A thumb slides this control along the side of a round base to lock it. Distances are from the base's vertical axis.

- The case's outside is at 30 mm. The control passes through a curved slot 1.4 mm high, whose ends stop its travel.
- Behind the slot, a plastic lever has a socket 5.2 mm wide and 1.3 mm high, with its mouth at 27.2 mm and its end at 17.1 mm.
- A sprung barb in the socket's floor is 2.6 mm wide, 2.4 mm long and 0.7 mm high. Its catching face is at 18.8 mm and looks inward.
- It is pushed in from outside once the case is closed, and must then stay.
- Sideways thumb force: up to 15 N.
- It is touched daily with damp or greasy fingers, and should look like jewellery.
- 200,000 are needed a year.

A thin blade has to carry the thumb's force through a 1.4 mm slot, and the visible end should shine. Die-cast zinc with chrome plating does both in one piece.

The blade is 5 × 1.1 mm and 13 mm long, which leaves 0.1 mm a side in the socket. At the button's outer end, 15 N acts 7.7 mm from the lever's mouth: 15 × 7.7 / (1.1 × 5²/6) is 25 MPa there. The 1 mm strips beside the catch's window see about twice that, still low for zinc. A window 3 × 2.8 mm near the tip takes the barb with 0.2 mm all round, and leaves a 1.5 mm bar for it to hold. The tip is chamfered by 0.3 mm to find the socket.

The button is 8 mm across and 4.8 mm long. Its front is dished by 0.7 mm, so the thumb stays on it. The die parts along the blade, which therefore needs no draft, and a slide forms the button with 1.5°.

CAD program (CadQuery, mm):

```python
"""Knob. z = 0 is the button's back, 30.1 mm from the base's vertical axis; z points outward and the blade runs inward."""

from math import radians, tan
import cadquery as cq

DRAFT = 1.0
DIE_DRAFT = 1.5
LEAD_IN = 0.3
CATCH_PLAY = 0.2                # behind a barb, so that it drops in at any tolerance
LATCH_W = 2.6
LATCH_L = 2.4
KNOB_D = 8
KNOB_L = 4.8
KNOB_DISH_D, KNOB_FLAT_D, KNOB_DISH, KNOB_EDGE = 6.6, 3.8, 0.7, 0.4
BLADE_W, BLADE_T, BLADE_L, BLADE_BAR = 5, 1.1, 13, 1.5


def lean(height, angle=DRAFT):
    """How far a drafted wall leans over its height."""
    return height * tan(radians(angle))


knob = (
    cq.Workplane("XZ")
    .polyline([(0, 0), (KNOB_D / 2, 0), (KNOB_D / 2 - lean(KNOB_L, DIE_DRAFT), KNOB_L), (KNOB_DISH_D / 2, KNOB_L),
               (KNOB_FLAT_D / 2, KNOB_L - KNOB_DISH), (0, KNOB_L - KNOB_DISH)])
    .close()
    .revolve(360, (0, 0), (0, 1))
    .edges(cq.selectors.RadiusNthSelector(0)).fillet(KNOB_FLAT_D)
    .faces(">Z").edges(cq.selectors.RadiusNthSelector(-1)).fillet(KNOB_EDGE)
)

# blade that passes through the slot, with a window for the lever's barb
blade = (
    cq.Workplane("XY", origin=(0, 0, -BLADE_L))
    .box(BLADE_W, BLADE_T, BLADE_L, centered=(True, True, False))
    .faces("<Z").edges().chamfer(LEAD_IN)
)
window = (
    cq.Workplane("XY", origin=(0, 0, BLADE_BAR - BLADE_L))
    .box(LATCH_W + 2 * CATCH_PLAY, BLADE_T, LATCH_L + 2 * CATCH_PLAY, centered=(True, True, False))
)

result = knob.union(blade.cut(window))
```
